Each side of an analytical balance's weighing chamber has a sliding door that must show the pan clearly, open at least 140 mm and keep drafts out. Taking the front pane's face and the floor of a 4 mm wide guide groove as zero, the door hangs on a slide runner with 160 mm of travel: a 6.4 mm peg with 3.1 mm under its head stands 12 mm back and 262 mm up, and an M5 hand screw enters 200 mm back at the same height. The rail's roof is 271.6 mm up, the rear wall's side runs from 191 to 221 mm back over most of its height, and a handle takes M3 screws 24 mm back, 45 and 97 mm up; the door comes out without tools to be wiped with 70% ethanol, must survive 20 g knocks in the carton, and is needed 6,000 times a year.

Users look through this door all day and wipe it with ethanol. Acrylic would charge up, pull at light samples and suffer from the ethanol, so it is 3 mm float glass, cut, drilled and polished.

The pane is 218 x 269.2 mm. It hangs 0.8 mm above the groove's floor, so spilt powder is not ground under it. Shut, it overlaps the rear wall by at least 218 - 191 = 27 mm, a long narrow path for a draft.

At the front a slot, 6.6 mm high and 16 mm deep, is open to the edge and slips onto the peg. Float glass sold as 3 mm may be up to 3.2 mm thick, too much for the 3.1 mm under the peg's head, so the order must limit it to 2.8 to 3.0 mm. Only the rear then needs a screw, through a 5.2 mm hole. The slot's inner corners have 3 mm radii, because glass cracks from sharp ones.

Above the slot 4.8 mm of glass remains. A 20 g knock on 0.44 kg is 86 N, about 42 N of it at the peg. With a 4 mm lever that gives 42 x 4 / (3 x 4.8² / 6) = 15 MPa, to be confirmed by drop tests.

CAD program (build123d, mm):

```python
"""Side door, lying flat: x runs back from the front pane's face, y up from the door's lower edge, 0.8 mm above the groove's floor."""

from math import radians, tan
from build123d import *

SIDES = (-1, 1)
CUT = Mode.SUBTRACT
UP = (0, 0, 1)
GROOVE = 85
GLASS = 3
PANE_Y = -91
CEILING = 355
DOOR_L = 218
DOOR_Z = GROOVE + 0.8
SLIDE_Z = 347
LOCK_Y = 200
HANGER_Y = 12
HANGER_D = 6.4
HANDLE_PITCH = 52
HANDLE_Y = -67
HANDLE_Z = 156


def posts(points, d, z0, z1, draft=0, mode=Mode.ADD, on=Plane.XY):
    """Bosses or holes, d across at z0, that widen by their draft toward z1."""
    h = abs(z1 - z0)
    with Locations(*[on.location * Pos(*p, (z0 + z1) / 2) * Rot(180 * (z1 < z0), 0, 0) for p in points]):
        if draft:
            Cone(d / 2, d / 2 + h * tan(radians(draft)), h, mode=mode)
        else:
            Cylinder(d / 2, h, mode=mode)


def holes(points, d, z0, z1, draft=0, on=Plane.XY):
    posts(points, d, z0, z1, draft, CUT, on)


def pane(corners, t, drilled=()):
    """A flat piece through corners (x, y, radius), with holes (x, y, d)."""
    with BuildPart() as glass:
        with BuildSketch() as sketch:
            Polygon(*[c[:2] for c in corners], align=None)
            for x, y, r in corners:
                fillet(sketch.vertices().sort_by_distance((x, y, 0))[0], r)
        extrude(amount=t, dir=UP)
        for x, y, d in drilled:
            holes([(x, y)], d, 0, t)
    return glass.part


DOOR_H = CEILING - DOOR_Z
LOCK_Z = SLIDE_Z - DOOR_Z
LOCK_HOLE = 5.2
HANGER_SLOT = [(y, LOCK_Z - 0.1 + s * (HANGER_D / 2 + 0.1), r) for y, s, r in ((0, 1, 1), (HANGER_Y + 4, 1, GLASS), (HANGER_Y + 4, -1, GLASS), (0, -1, 1))]
DOOR = ([(0, 0, 1), (DOOR_L, 0, 2), (DOOR_L, DOOR_H, 2), (0, DOOR_H, 1), *HANGER_SLOT], GLASS,
        [(HANDLE_Y - PANE_Y, HANDLE_Z - DOOR_Z + s * HANDLE_PITCH / 2, 4) for s in SIDES] + [(LOCK_Y, LOCK_Z, LOCK_HOLE)])

result = pane(*DOOR)
```
